This is the arm that carries one rotor of a 3.5 kg quadcopter. All distances run outward along the arm from the aircraft's middle.

- A split clamp with a 22 mm bore grips it, centred at 69 mm and 10 mm long. It has a taper peg above and below, 3.58 mm at the root and 3 mm at the tip.
- A corner block with a 22.3 mm bore surrounds it from 102 to 118 mm.
- The rotor pod's socket ends at 301.5 mm. It takes a 22 mm outside, and a 19.7 mm plug enters the bore. Two taper keys, above and below, point inward from the socket's end: 2.92 mm wide at the root, 2.1 mm at the tip, 2 mm long.

The rotor pulls up with 17.5 N at 314 mm. Motor wires run inside. A circuit board's corner reaches out to 46 mm. The rotor must not roll about the arm. We need 240 a year, used outdoors.

A straight tube does the whole job, so I saw it from roll-wrapped phenolic laminate, 22 mm outside and 20 mm inside. It is light, doesn't rust and needs no tooling.

It starts at 59 mm, which gives the clamp 5 mm of tube beyond its inner face and leaves 13 mm to the board's corner for the wires to come out. It ends at the socket, so it is 242.5 mm long.

Two 3.5 mm cross holes, drilled and reamed upright in one jig, set the roll. The first lies 10 mm from the root, where the clamp's pegs wedge in it. The second is centred 1 mm from the outer end, so it breaks out into two notches about 2.9 mm wide at the mouth, and the pod's keys wedge there.

If the clamp alone held the arm, the bending moment at its hole would be 17.5 x 245 = 4,290 N mm. On about 260 mm³ that is 16 MPa, low for this laminate.

CAD program (CadQuery, mm):

```python
"""Arm. It runs outward along x from its root at x = 0, which lies 59 mm from the aircraft's middle; z is up."""

import cadquery as cq

POD_R = 314  # from the middle to a pod
ARM_D = 22
TUBE_WALL = 1
ARM_ROOT, ARM_SHORT = 59, 12.5  # the tube starts this far from the middle and ends this far short of the pod's axis
CLAMP_R = 69
PEG_HOLE = 3.5
NOTCH_IN = 1
ARM_L = POD_R - ARM_SHORT - ARM_ROOT
ARM_HOLES = (CLAMP_R - ARM_ROOT, ARM_L - NOTCH_IN)  # upright and right through: for the clamp's pegs, and the notches for the pod's keys


def tube(d, length, wall=TUBE_WALL):
    return cq.Workplane("YZ").circle(d / 2).circle(d / 2 - wall).extrude(length)


holes = (
    cq.Workplane("XY")
    .pushPoints([(x, 0) for x in ARM_HOLES])
    .circle(PEG_HOLE / 2)
    .extrude(ARM_D, both=True)
)

result = tube(ARM_D, ARM_L).cut(holes)
```
